A 60 mm square servo motor needs a front end that bolts to the machine, carries the front shaft bearing and closes the frame. Measured rearward from the mounting face, and seen from the rear with x to the right and y up, the machine takes a 50 h7 pilot 3 mm high and four M5 screws at (±24.75, ±24.75), with heads behind; a 6202 bearing, 35 x 11 mm, lies from -1.5 to 9.5 and is clamped by a 52 mm plate with four M3 screws on a 42 mm circle, at 0° and every 90°; the frame, bored 55.2 mm, butts at 7 and is drawn up by M3 screws at (-26.6, 16.6) and every 90° from there. The bearing passes on 370 N across and 138 N along and runs some 60 K warm, a pressing sleeve of 18.5 mm must reach its inner ring from the front, and 60,000 flanges are needed a year.

The bearing seat must stay tight when warm. Over 60 K an aluminium seat would open about 0.02 mm more than the steel ring, so I use iron. At this volume it is pressed from powder with its bore and the 5.8 mm mounting holes, sintered, then turned, drilled and tapped.

The seat's boss ends at 9.35 mm, so the ring stands 0.15 mm proud and the plate clamps the bearing, not the boss. The front shoulder is relieved inside 29 mm and touches only the outer ring. A 19 mm passage lets the sleeve through.

A rim 1 mm high and 52.2 mm inside centres the plate. Its outside is the 55.18 mm spigot for the frame. The corners are sunk by 1.5 mm as screw seats, with 8° of draft for the punch, which leaves ears 5.5 mm thick. The M3 holes for the frame's screws go right through the 7 mm plate.

The model, in CadQuery:

```python
"""Front flange."""

import math
import cadquery as cq

SQUARE = 60
FLANGE_T = 7
FLANGE_CORNER = 5
EAR_SINK = 1.5  # the seats of the mounting screws lie below the frame's end
MOUNT_PCD, MOUNT_HOLE = 70, 5.8  # standard 60 mm servo flange, for M5 screws
PILOT_D, PILOT_H = 50, 3  # standard 60 mm servo flange, 50 h7
FLAT = 19.5  # half the width of the frame's sides, between the channels along its corners that clear the mounting screws
CHANNEL_R = 5.25
SCREW_FAR, SCREW_NEAR = 26.6, 16.6
BODY_SCREWS = [(-SCREW_FAR, SCREW_NEAR), (-SCREW_NEAR, -SCREW_FAR), (SCREW_FAR, -SCREW_NEAR), (SCREW_NEAR, SCREW_FAR)]
PUNCH_DRAFT = 8
LEAD_IN = 0.4
SLIP = 0.02
SINTER_STOCK = 0.3
FRONT_BORE = 55.2  # the frame's bore, which takes the spigot
FRONT_BEARING = (15, 35, 11, 21.4)  # 6202: bore, outside, width, inner ring
FRONT_BEARING_Z = -1.5
COLLAR_Z = FRONT_BEARING_Z + FRONT_BEARING[2]
RING_PROUD = 0.15  # so that the retainer clamps the narrowest bearing too
BOSS_END = COLLAR_Z - RING_PROUD
RING_RELIEF_D, RING_RELIEF = 29, 0.4  # the shoulder touches the outer ring only
FRONT_PASSAGE = 19  # takes the sleeve that presses the inner ring on
RETAINER_D = 52
RETAINER_PCD = 42
RETAINER_PLAY, RIM_END = 0.2, BOSS_END + 1  # the rim centres the retainer
RETAINER_THREAD, RETAINER_DRILL = 5.5, 7


def polar(radius, degrees, across=0):
    a = math.radians(degrees)
    return radius * math.cos(a) - across * math.sin(a), radius * math.sin(a) + across * math.cos(a)


def round_piece(points):
    """A round piece, revolved from its (radius, z) outline."""
    return cq.Workplane("XZ").polyline(points).close().revolve(360, (0, 0, 0), (0, 1, 0))


RETAINER_SCREWS = [polar(RETAINER_PCD / 2, 90 * k) for k in range(4)]
MOUNT_HOLES = [polar(MOUNT_PCD / 2, 45 + 90 * k) for k in range(4)]
PILOT_R, SPIGOT_R = (PILOT_D - SLIP) / 2, (FRONT_BORE - SLIP) / 2
RIM_R = (RETAINER_D + RETAINER_PLAY) / 2
FLANGE_BORE = [
    (FRONT_PASSAGE / 2 + LEAD_IN, -PILOT_H), (FRONT_PASSAGE / 2, -PILOT_H + LEAD_IN),
    (FRONT_PASSAGE / 2, FRONT_BEARING_Z - RING_RELIEF), (RING_RELIEF_D / 2, FRONT_BEARING_Z - RING_RELIEF),
    (RING_RELIEF_D / 2, FRONT_BEARING_Z), (FRONT_BEARING[1] / 2, FRONT_BEARING_Z),
    (FRONT_BEARING[1] / 2, BOSS_END - LEAD_IN), (FRONT_BEARING[1] / 2 + LEAD_IN, BOSS_END),
    (RIM_R, BOSS_END), (RIM_R, RIM_END - LEAD_IN), (RIM_R + LEAD_IN, RIM_END)]


def ear_seats():
    """The four sunk seats of the mounting screws."""
    outline = (
        cq.Sketch()
        .rarray(2 * FLAT + SQUARE / 2, 2 * FLAT + SQUARE / 2, 2, 2)
        .rect(SQUARE / 2 - 0.3, SQUARE / 2 - 0.3)
        .reset()
        .vertices()
        .fillet(CHANNEL_R)
    )
    return (
        cq.Workplane("XY", origin=(0, 0, FLANGE_T - EAR_SINK))
        .placeSketch(outline)
        .extrude(EAR_SINK + SINTER_STOCK, taper=-PUNCH_DRAFT)
    )


flange = (
    cq.Workplane("XY")
    .box(SQUARE, SQUARE, FLANGE_T, centered=(True, True, False))
    .edges("|Z")
    .fillet(FLANGE_CORNER)
    .cut(ear_seats())
    .union(round_piece([(0, -PILOT_H), (PILOT_R - LEAD_IN, -PILOT_H), (PILOT_R, -PILOT_H + LEAD_IN), (PILOT_R, 0), (0, 0)]))
    .union(round_piece([(0, FLANGE_T), (SPIGOT_R, FLANGE_T), (SPIGOT_R, RIM_END - LEAD_IN), (SPIGOT_R - LEAD_IN, RIM_END), (0, RIM_END)]))
    .cut(round_piece([(0, -PILOT_H), *FLANGE_BORE, (0, RIM_END)]))  # seat for a 6202 bearing, 35 H6
)

flange = (
    flange.copyWorkplane(cq.Workplane("XY", origin=(0, 0, FLANGE_T)))
    .pushPoints(MOUNT_HOLES)
    .hole(MOUNT_HOLE)
    .pushPoints(BODY_SCREWS)
    .hole(3)  # M3
)

flange = (
    flange.copyWorkplane(cq.Workplane("XY", origin=(0, 0, BOSS_END)))
    .pushPoints(RETAINER_SCREWS)
    .hole(3, RETAINER_THREAD)  # M3
    .pushPoints(RETAINER_SCREWS)
    .hole(2.5, RETAINER_DRILL)
)

result = flange
```
